- Keeps a track roller on its pin, on a carriage that climbs a column.
- Roller: inner ring with a 50 mm bore and sides 78 mm across, pushed against a shoulder on the pin. Beyond 78 mm the tyre turns.
- The pin ends 0.5 mm short of the ring's outer face. In its end is a recess 26 mm across and 11 mm deep.
- An M12 screw comes through the pin and ends 3 mm beyond the ring's face.
- A fixed steel edge passes 8 mm from that face; leave at least 2 mm to it.
- Clamping force: 5 kN, set by torque. The wheel load doesn't pass through this part.
- Grease and welding dust; 96 a year.

The passing edge leaves room for 6 mm at most, too little for a good M12 thread. So the part is a thin disc with a boss that sinks into the pin. The disc is 5 mm thick and clears the edge by 3. The boss, 25 mm across and 10 long, sits in the recess with play, and the screw engages 10 + 3 = 13 mm of thread.

At 58 mm across, the disc bears on a rim of the inner ring about 3 mm wide and stays well inside the tyre. As the pin stops short, the disc pulls on the ring and not on the pin.

Under 5 kN the disc sees about 220 MPa beside the boss. That calls for C45 and for the torque limit, since a fully tightened M12 would dish it. It is turned from bar, tapped through and blackened.

The part in CadQuery (millimetres):

```python
"""Roller cap."""

import cadquery as cq

ROLLER_CAP_D, ROLLER_CAP_T, ROLLER_CAP_BOSS = 58, 5, (25, 10)  # thin, to pass the column's lip

boss = (
    cq.Workplane("XY")
    .circle(ROLLER_CAP_BOSS[0] / 2)
    .extrude(-ROLLER_CAP_BOSS[1])
    .faces("<Z").edges().chamfer(0.5)
)

result = (
    cq.Workplane("XY")
    .circle(ROLLER_CAP_D / 2)
    .extrude(ROLLER_CAP_T)
    .faces("<Z").edges().chamfer(0.5)
    .faces(">Z").edges().chamfer(1)
    .union(boss)
    .faces(">Z").workplane(origin=(0, 0, 0))
    .hole(12)
)
```
